One half of a geared servo's case; 30,000 a year. Sizes in mm; hub axis at x = y = 0, joint plane at z = 0.
- Other half: screws 1.7 × 12 at (16.9, 17.5), (32.5, -0.9), (46.3, 27.8), (80.2, 8); dowels 2 × 3 at (7, 17.2), (73.5, 7).
- Hub: 7.0 shaft, gear face at z 2.5. Its disc starts at z 4.9, 22.1 across, with a recess 10 across to z 6.7, and is 24.2 across beyond z 7.2.
- Steel pins, free ends: 3 across to z 7.5 at (12.8, 8.8), (23.7, 7.4), (35.9, 9.6); 2 across to z 2.2 at (58.3, 18.6).
- An 18.1 wheel turns round (23.7, 7.4), up to z 6.1, with a recess 6 across down to z 4.4 for its pin's boss. Round the other 3 mm pins, gears reach z 2.5 at (12.8, 8.8) and z 6.1 at (35.9, 9.6).
- Motor: 24 across, to z 16.4, at (70.2, 26.9); rear boss 6.2 × 1.8. Its plate, top at z 0.4, is held down round the 2 mm pin.
- Circuit board: 1 thick, underside at y 16.2; 12 × 12 socket, mouth at x 96.9.
- Mounting: kit pins at x 56 and 72, cross axle at 64, y 0, face at z 11.9.
- Snap-on cover: holes at (64, 35.4), (76, 35.4).
- Stall: 42 N round the hub gear, whose teeth press at 25°.

With this many seats in one piece, moulding is the only sensible way. ABS gives a tough, accurate case, and all inner seats open along z so that one core forms them. Walls are 1.4 mm. The pad ahead of the body, round (41, 12), stands out to z 11.9. Solid from z 6.9, it would be 5 mm thick, and would sink and slow the moulding, so it is cored out from inside up to z 10.5, with at least 1.4 mm left all round.

The shaft runs in a 7.15 mm bore, 3.7 mm long, in a boss that reaches into the hub disc. At stall the teeth load the shaft with 42 / cos 25° = 46 N, and half of that gives 23 / (7 × 3.7) = 0.9 MPa.

The 3 mm pins' free ends sit in bosses with 0.12 mm of room, so moulding scatter doesn't bind them. The boss nearest the hub is cut open where the wheel passes. The 2 mm pin's boss has 0.5 mm of room.

The front dowel fits a round hole. The rear one fits a slot 0.4 mm longer, pointing at the first, so a small difference in length between the halves doesn't matter. Ribs hold the board and its socket. Screw heads are sunk, with collars behind their counterbores.

The model, in CadQuery:

```python
"""Servo left shell."""

import math
import cadquery as cq

M = 8  # hole pitch
BEAM_W, BEAM_T = 7.4, 7.8
HOLE, SINK, SINK_DEPTH = 4.9, 6.0, 0.8  # pin hole and its counterbores
POCKET_RING, POCKET_WALL, POCKET_DEPTH = 7.0, 1.05, 1.8  # core-outs between the holes
AXLE_D, AXLE_RIB, AXLE_GRIP = 4.8, 1.8, 0.08  # a cross hole is this much tighter than the axle
DRAFT, PIN_DRAFT = 0.75, 0.55  # degrees: on moulded walls, and on core pins and tall ribs
SLOPE = math.tan(math.radians(DRAFT))
WALL = 1.4  # housings
SCREW_HEAD = 3.2
SCREW_CLEAR = 1.9
BOSS_D = 4.2
BOARD_T = 1.0


def polar(radius, degrees, centre=(0, 0)):
    return centre[0] + radius * math.cos(math.radians(degrees)), centre[1] + radius * math.sin(math.radians(degrees))


def heading(a, b):
    return math.degrees(math.atan2(b[1] - a[1], b[0] - a[0]))


def elbow(a, to_a, b, to_b, side):
    """The point that lies to_a from a and to_b from b, left (1) or right (-1) of the line from a to b."""
    span = math.dist(a, b)
    return polar(to_a, heading(a, b) + side * math.degrees(math.acos((to_a**2 + span**2 - to_b**2) / (2 * to_a * span))), a)


def outline(corners, radius=0.0):
    """A polygon with rounded corners; a third number is that corner's own radius."""
    face = cq.Face.makeFromWires(cq.Wire.makePolygon([cq.Vector(c[0], c[1], 0) for c in corners], close=True))
    for corner in corners:
        if r := corner[2] if len(corner) > 2 else radius:
            point = cq.Vector(corner[0], corner[1], 0)
            face = face.fillet2D(r, [min(face.Vertices(), key=lambda v: (v.Center() - point).Length)])
    return face


def rectangle(x0, y0, x1, y1, radius=0.0):
    return outline([(x0, y0), (x1, y0), (x1, y1), (x0, y1)], radius)


def disc(d, at=(0, 0)):
    return cq.Face.makeFromWires(cq.Wire.makeCircle(d / 2, cq.Vector(at[0], at[1], 0), cq.Vector(0, 0, 1)))


def inset(sketch, by):
    return cq.Face.makeFromWires(sketch.Faces()[0].outerWire().offset2D(-by, "intersection")[0])


def prism(sketch, z0, z1, draft=DRAFT):
    """The sketch drawn from z0 to z1, narrowing on the way by the mould's draft."""
    solids = []
    for face in sketch.Faces():
        wire = face.outerWire()
        base = wire.moved(cq.Location(cq.Vector(0, 0, z0)))
        if z1 > z0 or draft == 0:
            solids.append(cq.Solid.extrudeLinear(base, [], cq.Vector(0, 0, z1 - z0), draft))
        else:
            end = wire.offset2D((z1 - z0) * math.tan(math.radians(draft)), "intersection")[0]
            solids.append(cq.Solid.makeLoft([base, end.moved(cq.Location(cq.Vector(0, 0, z1)))]))
    return cq.Workplane(obj=cq.Compound.makeCompound(solids))


def turned(profile):
    """A body of revolution from its (radius, height) profile."""
    return cq.Workplane("XZ").polyline(profile).close().revolve(360, (0, 0, 0), (0, 1, 0))


def pilot(at, mouth, floor, d):
    """Cutter for a cored screw hole that is d across at its floor."""
    return prism(disc(round(d + 2 * abs(mouth - floor) * math.tan(math.radians(PIN_DRAFT)), 2), at), mouth, floor, PIN_DRAFT)


def cross(span, rib):
    bars = rectangle(-span, -rib / 2, span, rib / 2).fuse(rectangle(-rib / 2, -span, rib / 2, span)).clean()
    return bars.intersect(disc(span))


def pin_hole():
    """Cutter for a pin hole with both counterbores."""
    r, s, end = HOLE / 2, SINK / 2, BEAM_T / 2
    half = [(r + (end - SINK_DEPTH) * SLOPE, end - SINK_DEPTH), (s, end - SINK_DEPTH), (s + SLOPE, end + 0.1), (0, end + 0.1)]
    return turned([*[(x, -z) for x, z in half[::-1]], (r, 0), *half])


def cross_hole():
    """Cutter for a cross hole that grips an axle's ribs, with a lead-in at both mouths."""
    end, land, flare = BEAM_T / 2, min(2.8, BEAM_T / 2 - 0.8), 0.14
    cutter = prism(cross(AXLE_D - AXLE_GRIP, AXLE_RIB + 0.02), -land, land, 0)
    mouth = cross(AXLE_D + 2 * flare, AXLE_RIB + 2 * flare)
    for way in (1, -1):
        cutter = cutter.union(prism(mouth, way * (end + 0.1), way * land, math.degrees(math.atan(0.8 * flare / (end + 0.1 - land)))))
    return cutter


def row(count, start=(0, 0)):
    return [(start[0] + M * k, start[1]) for k in range(count)]


def beam_outline(leg, width):
    a, b = leg[0], leg[-1]
    middle = ((a[0] + b[0]) / 2, (a[1] + b[1]) / 2, 0)
    slot = cq.Workplane("XY", origin=middle).slot2D(math.dist(a, b) + width, width, heading(a, b))
    return cq.Face.makeFromWires(slot.val())


def core_outs(leg):
    """The pockets between a beam's holes."""
    return beam_outline(leg, BEAM_W - 2 * POCKET_WALL).cut(*[disc(POCKET_RING, at) for at in leg])


HUB_R = 12.4
HUB_RECESS_R = 11.3
HUB_SHAFT_D = 7.0
HUB_BEARING_D, HUB_BEARING_END = 9.6, 6.4  # a boss on each shell reaches into the disc, and carries the shaft over 3.7 mm
NECK_HALF, BODY_HALF, PANEL_HALF, SOCKET_HALF, FOOT_HALF, RING_HALF = 8.3, 18, 19.6, 10, 11.9, 7
NECK_TOP, BODY_FRONT, BODY_BACK, BODY_FLOOR, BODY_TOP, EDGE_R = 20.2, 43.5, 84, 4, 41, 0.8
SOCKET_BOX, SOCKET_COLLAR = (BODY_BACK, 13, 98, 32), (1.4, 1.3)  # the collar round the plug: height, wall
FOOT_HOLES = row(3, (7 * M, 0))
SERVO_SCREWS = [(16.9, 17.5), (32.5, -0.9), (46.3, 27.8), (80.2, 8)]
SERVO_SCREW_SEAT = 6.4
NECK_COLLAR_D, BODY_COLLAR_D = 5.4, 5.8  # inside the left shell, round the screws' counterbores
SERVO_DOWELS, DOWEL_D, DOWEL_H, DOWEL_SLOT = [(7, 17.2), (73.5, 7)], 2, 3, 0.4  # they set the shells to each other, the rear one in a slot
COVER_FOOT, COVER_PEGS, PEG = 16, [(64, 35.4), (76, 35.4)], 1.6
PANEL = [(49, 8.5), (76, 8.5), (80, 13), (80, 37.3, 2), (61, 37.3), (49, 26.5)]
FRONT_PAD = [(37.5, 8), (40, 5), (47, 5), (47, 19), (40, 19), (37.5, 16)]  # on the neck, ahead of the body
MOTOR_PINION = (9, 0.5, -3.8, -1.2, 0.2)
FIRST_WHEEL, FIRST_PINION = (49, 0.5, -3.6, -1.3, -0.2), (10, 0.7, -6.8, -3.6, 0.2)
THROAT_IDLER = (19, 0.7, -6.6, -4.0, -0.2)
SECOND_WHEEL, SECOND_PINION = (22, 0.7, -6.3, -3.1, 0.2), (10, 0.8, -1.7, 6.1, 0.2)
THIRD_WHEEL, THIRD_PINION = (21, 0.8, 2.9, 6.1, -0.2), (10, 1, -2.7, 2.9, 0)
HUB_IDLER, HUB_GEAR = (12, 1, -2.5, 2.5, 0), (19, 1, -2.5, 2.5, 0)
END_FLOAT, WHEEL_RECESS = 0.2, (6, 1.7)  # a pin's boss reaches into the second and the third wheel: diameter, depth
GEAR_PIN, IDLER_PIN = (2, 12), (3, 15)  # diameter, length
GEAR_PLAY = 0.15
PIN_BOSS_WALL = 1.2
LEAD_IN = 0.3
PIN_ROOM, PIN_PASS = 0.12, 0.5  # round a pin's free end: in the bore that carries it, and in the boss that only holds the motor's plate down
CAN_LENGTH = 16
CAN_FACE = 0.4
CAN_BOSS_D = 6.2
CAN_BOSSES = (1.3, 1.8)
SERVO_BOARD_Y, BOARD_RIBS = 16.2, (86.6, 91, 95.4)  # the board's underside, and the x of the ribs that hold it


def centres(a, b):
    return (a[0] + b[0]) * a[1] / 2


FIRST_AT, SECOND_AT = (58.3, 18.6), (35.9, 9.6)
MOTOR_AT = polar(centres(MOTOR_PINION, FIRST_WHEEL), 35, FIRST_AT)
THROAT_AT = elbow(SECOND_AT, centres(SECOND_WHEEL, THROAT_IDLER), FIRST_AT, centres(THROAT_IDLER, FIRST_PINION), -1)
THIRD_AT = polar(centres(SECOND_PINION, THIRD_WHEEL), 190, SECOND_AT)
IDLER_AT = elbow((0, 0), centres(HUB_GEAR, HUB_IDLER), THIRD_AT, centres(HUB_IDLER, THIRD_PINION), 1)
# place, pin, the pin's low end, the end of its boss
GEAR_PINS = [(IDLER_AT, IDLER_PIN, -7.5, HUB_IDLER[3] + END_FLOAT),
             (THIRD_AT, IDLER_PIN, -7.5, THIRD_WHEEL[3] - WHEEL_RECESS[1] + END_FLOAT),
             (SECOND_AT, IDLER_PIN, -7.5, SECOND_PINION[3] + END_FLOAT),
             (FIRST_AT, GEAR_PIN, -9.8, CAN_FACE + 0.05)]


def tip_radius(gear):
    """A pinion of under ten teeth has them shortened, so that they keep a land."""
    count, module, _, _, shift = gear
    return module * (count / 2 + shift + (1 if count >= 10 else 0.9))


DISC_BACK = FOOT_HALF - BEAM_T + SINK_DEPTH


def neck_outline():
    neck = outline([polar(HUB_R, 135), polar(HUB_R, -66), (22, -3.5, 4), (38, -3.5, 1), (44.5, 3), (55, 3), (55, NECK_TOP), (NECK_TOP - HUB_R * math.sqrt(2), NECK_TOP, 4)])
    return disc(2 * HUB_R).fuse(neck).clean()


def body_outline():
    return outline([(BODY_FRONT, 11), (50, BODY_FLOOR), (BODY_BACK, BODY_FLOOR, 3), (BODY_BACK, BODY_TOP, 4), (57, BODY_TOP), (BODY_FRONT, 29)], 2)


def cover_band(gap=0.0):
    """Where the white cover takes the place of the shells, seen from the side."""
    return outline([(44 - gap, 36), (53 - gap / 2, 26 - gap), (60, 33.4 - gap), (80.2 - gap, 33.4 - gap), (80.2 - gap, COVER_FOOT - gap), (BODY_BACK + 2, COVER_FOOT - gap), (BODY_BACK + 2, 46), (52, 46)])


def servo_room():
    """The inside of the left shell."""
    x0, y0, x1, y1 = SOCKET_BOX
    return (
        prism(inset(neck_outline(), WALL), 0, NECK_HALF - WALL)
        .cut(prism(disc(2 * (HUB_R + WALL)), NECK_HALF, HUB_GEAR[3] + END_FLOAT))
        .union(prism(inset(body_outline(), WALL), 0, BODY_HALF - WALL))
        .union(prism(disc(2 * tip_radius(THROAT_IDLER) + 1.1, THROAT_AT), 0, NECK_HALF - WALL))
        .union(prism(inset(outline(PANEL, 1), WALL + 0.2), BODY_HALF - WALL, BODY_HALF + 0.1))
        .union(prism(rectangle(x0, y0 + WALL, x1 - WALL + 0.4, y1 - WALL), 0, SOCKET_HALF - WALL))
        .union(prism(inset(outline(FRONT_PAD), WALL).cut(body_outline()), NECK_HALF - WALL - 0.1, FOOT_HALF - WALL, 8))  # cores out the front pad, up to the body's wall
    )


def three_holes(holes):
    """Cutters for a cross hole between two pin holes."""
    cutters = zip(holes, (pin_hole(), cross_hole(), pin_hole()))
    return cq.Workplane(obj=cq.Compound.makeCompound([cutter.translate((*at, 0)).val() for at, cutter in cutters]))


def rounded_side(sketch, half):
    """Half a case from the parting to its side, where the edge is blended."""
    return prism(sketch, 0, half).faces(">Z").edges().fillet(EDGE_R)


def body_inside():
    """What ribs and posts in the left shell's body may fill: its room, and part of its walls."""
    return prism(inset(body_outline(), WALL / 2), 0, BODY_HALF - WALL / 2).union(
        prism(inset(outline(PANEL, 1), WALL / 2 + 0.2), BODY_HALF - WALL / 2, BODY_HALF + 0.4))


def socket_top():
    return SERVO_BOARD_Y + BOARD_T + SOCKET_H


def plug_window(more=0.0):
    """Its outline in the end of the socket's box, from the parting outward."""
    return socket_top() - 10.6 - more, socket_top() + 0.2 + more, PLUG_W / 2 + 0.4 + more


def bore(at, d, mouth, floor):
    """Cutter for a cored seat that is d across at its floor, with a lead-in."""
    way, r = math.copysign(1, floor - mouth), d / 2 + (abs(floor - mouth) - LEAD_IN) * math.tan(math.radians(PIN_DRAFT))
    return turned([(0, mouth), (r + LEAD_IN, mouth), (r, mouth + way * LEAD_IN), (d / 2, floor), (0, floor)]).translate((*at, 0))


def servo_half():
    """What both shells share, drawn as the left one."""
    x0, y0, x1, y1 = SOCKET_BOX
    low, high, half = plug_window(SOCKET_COLLAR[1])
    part = (
        rounded_side(body_outline(), BODY_HALF)
        .cut(prism(cover_band(0.28), BODY_HALF + 0.5, 0, PIN_DRAFT))
        .union(prism(outline(PANEL, 1), BODY_HALF, PANEL_HALF, 12))
        .union(prism(neck_outline(), 0, NECK_HALF))
        .union(prism(outline(FRONT_PAD, 1), NECK_HALF - 1, FOOT_HALF, 8))
        .union(prism(rectangle(x0 + 0.1, y0, x1, y1, 1), 0, SOCKET_HALF))
        .union(prism(rectangle(x0 - 1, y0, x0 + 2, COVER_FOOT - 0.2), 0, SOCKET_HALF))
        .union(prism(rectangle(x1 - 1, low, x1 + SOCKET_COLLAR[0], high), 0, half))
        .union(prism(outline([(52.3, -3.7, 3), (BODY_BACK, -3.7, 3), (BODY_BACK, 5), (52.3, 5)]), 0, FOOT_HALF))
        .cut(servo_room())
        .union(prism(rectangle(78.6, 5, 83, 9.6), BODY_HALF - 1, 0))  # ties the rear screw's boss into its corner
    )
    for at in SERVO_DOWELS:
        part = part.union(prism(disc(BOSS_D + 0.2, at), shell_height(at) - 1, 0))
    # ribs take the board in a slot, and hold its socket from above, from the side and from behind
    side = SOCKET_HALF - 1

    def rib(x, y_from, y_to, z):
        return prism(rectangle(x - 0.5, y_from, x + 0.5, y_to), side, z, PIN_DRAFT)

    for x in BOARD_RIBS:
        part = part.union(rib(x, y0 + 1, SERVO_BOARD_Y, SOCKET_W / 2 - 0.5))
        part = part.union(rib(x, socket_top() + 0.02, y1 - 1, 2))
        if x > MOTOR_PADS[1][0] + 1:
            part = part.union(rib(x, SERVO_BOARD_Y + BOARD_T + 0.1, y1 - 1, SOCKET_W / 2 + 0.1))
    part = part.union(prism(rectangle(x0 + 0.3, socket_top() - 6, SERVO_MOUTH - SIDE_SOCKET - 0.05, y1 - 1), side, 3, PIN_DRAFT))
    # hub: recess for the disc, and the bearing
    recess = disc(2 * HUB_R + 0.2).fuse(outline([(0, 0), *[polar(2 * HUB_R, a) for a in (110, 180, 250, 319)]])).clean()
    part = (
        part.cut(prism(recess, NECK_HALF + 1, RING_HALF, 0))
        .cut(prism(disc(2 * HUB_RECESS_R + 0.1), RING_HALF, DISC_BACK - 1))
        .union(prism(disc(HUB_BEARING_D), DISC_BACK - 1, HUB_BEARING_END))
        .cut(bore((0, 0), HUB_SHAFT_D + GEAR_PLAY, HUB_GEAR[3] + END_FLOAT, HUB_BEARING_END))
        .cut(three_holes(FOOT_HOLES).translate((0, 0, M)))
        .cut(prism(core_outs(FOOT_HOLES), FOOT_HALF, FOOT_HALF - POCKET_DEPTH))
    )
    for at in FOOT_HOLES:
        part = part.cut(prism(disc(SINK + 0.15, at), 0, M / 2 + 0.1))
    part = part.cut(prism(rectangle(77, -2.2, 82.4, 2.6, 1), 0, FOOT_HALF - WALL))
    # plug window, grooves in the panel, pips that the cover snaps over
    low, high, half = plug_window()
    part = part.cut(prism(rectangle(x1 - WALL, low, x1 + 2, high), 0, half))
    part = part.cut(cq.Workplane("XY", origin=(71.5, 23, PANEL_HALF)).rarray(1, 2.4, 1, 7).box(13, 0.9, 0.5))
    pip = turned([(0, BODY_HALF - 0.5), (PEG / 2 - 0.2, BODY_HALF - 0.5), (PEG / 2, BODY_HALF - 0.3), (PEG / 2, BODY_HALF + 0.2), (0, BODY_HALF + 0.2)])
    for at in COVER_PEGS:
        part = part.union(pip.translate((*at, 0)))
    return part


def shell_height(at):
    return NECK_HALF if at[0] < BODY_FRONT else BODY_HALF


def shell_post(sketch, at, top):
    """In the left shell, from its side wall down to top."""
    if at[0] < BODY_FRONT:
        return prism(sketch, NECK_HALF - 1, top)
    return prism(sketch, BODY_HALF + 0.3, top, PIN_DRAFT).intersect(body_inside())


def idler_boss():
    """The left boss of the hub idler's pin is open on the side where the third wheel passes."""
    d, rim = IDLER_PIN[0] + 2 * PIN_BOSS_WALL + 1, THIRD_WHEEL[3] + 2 * END_FLOAT
    toward = cq.Location(cq.Vector(*IDLER_AT, 0), cq.Vector(0, 0, 1), heading(IDLER_AT, THIRD_AT))
    gap = disc(2 * tip_radius(THIRD_WHEEL) + 1, THIRD_AT).fuse(rectangle(0, -1.15, 3, 1.15).moved(toward)).clean()
    return shell_post(disc(d, IDLER_AT), IDLER_AT, HUB_IDLER[3] + END_FLOAT).cut(prism(gap, 2, rim, PIN_DRAFT))


def dowel_slot():
    """Cutter for the rear dowel's seat, which is long toward the front one."""
    ends = [polar(way * DOWEL_SLOT / 2, heading(*SERVO_DOWELS), SERVO_DOWELS[1]) for way in (1, -1)]
    return prism(beam_outline(ends, DOWEL_D + 0.1), 0, DOWEL_H + 0.5, PIN_DRAFT)


def make_left_shell():
    can_back = CAN_FACE + CAN_LENGTH + 0.05
    part = (
        servo_half()
        .union(prism(disc(CAN_BOSS_D + 3.2, MOTOR_AT), BODY_HALF + 0.2, can_back, 0))
        .cut(bore(MOTOR_AT, CAN_BOSS_D + 0.1, can_back, can_back + CAN_BOSSES[1] + 0.05))
    )
    for at, (d, length), low, boss in GEAR_PINS:
        part = part.union(idler_boss() if at == IDLER_AT else shell_post(disc(d + 2 * PIN_BOSS_WALL, at), at, boss))
        part = part.cut(bore(at, d + (PIN_PASS if at == FIRST_AT else PIN_ROOM), boss, low + length + 0.1))
    part = part.cut(bore(SERVO_DOWELS[0], DOWEL_D + 0.04, 0, DOWEL_H + 0.5)).cut(dowel_slot())
    for at in SERVO_SCREWS:
        top = shell_height(at)
        collar, case = (BODY_COLLAR_D, body_outline()) if top > NECK_HALF else (NECK_COLLAR_D, neck_outline())
        part = (
            part.union(prism(disc(BOSS_D, at), min(top - 1, SERVO_SCREW_SEAT + 1), 0))
            .union(prism(disc(collar, at), top - 1, SERVO_SCREW_SEAT - WALL).intersect(prism(inset(case, 0.3), 0, top)))
            .cut(prism(disc(SCREW_HEAD + 0.55, at), top + 0.1, SERVO_SCREW_SEAT))
            .cut(pilot(at, 0, SERVO_SCREW_SEAT, SCREW_CLEAR))
        )
    return part


SERVO_MOUTH = SOCKET_BOX[2] - WALL + 0.3
MOTOR_PADS = [(86, 7.1), (89, 7.1)]
PLUG_W = 9.6
SOCKET_W = 12
SOCKET_H = 12
SIDE_SOCKET = 11.5

result = make_left_shell()
```
